When a transformer's core and coils are lowered by crane into the tank, four locators on the tank's steel floor must steer them to their place and then keep them there; this makes 1,200 a year. They stand 440 mm to either side of the tank's middle and 205 mm to its front and rear, and each enters a 25 mm hole in a 19.05 mm thick steel foot, whose underside comes to rest 9.6 mm above the floor and has a 90° countersink of 36 mm. Rubber soles carry the 19 kN weight, so a locator only guides sideways, blind and under hot mineral oil once the tank is filled.

Nobody can see the feet as they go down, so the locator has to catch a hole that arrives off centre. I make it a plain peg with a cone on top, turned from 22.225 mm mild-steel bar, which is welded straight to the floor.

The cone narrows to 8.2 mm over a height of 15 mm. With the 36 mm countersink it finds a foot that is up to 18 − 4.1 = 13.9 mm out of place. Its flank stands 25° from upright, steep enough for the foot to slide down.

Below the cone the peg is cylindrical for 28 mm. The foot's top comes to 28.65 mm, so the full diameter fills nearly all of the straight hole, and the cone stands out above. The play is (25 − 22.2) / 2 = 1.4 mm a side, which allows for four welded pegs that are never exactly in place.

The part in CadQuery (millimetres):

```python
"""Locator. A cone on the floor that finds a hole in the core's foot."""

import cadquery as cq

LOCATOR_D = 22.225
LOCATOR_H = 28
LOCATOR_CONE, LOCATOR_TAPER = 15, 7


def turned(corners):
    """A round piece through corners (r, z)."""
    return cq.Workplane("XZ").polyline(corners).close().revolve(360, (0, 0), (0, 1))


r = LOCATOR_D / 2

result = turned([(0, 0), (r, 0), (r, LOCATOR_H), (r - LOCATOR_TAPER, LOCATOR_H + LOCATOR_CONE), (0, LOCATOR_H + LOCATOR_CONE)])
```
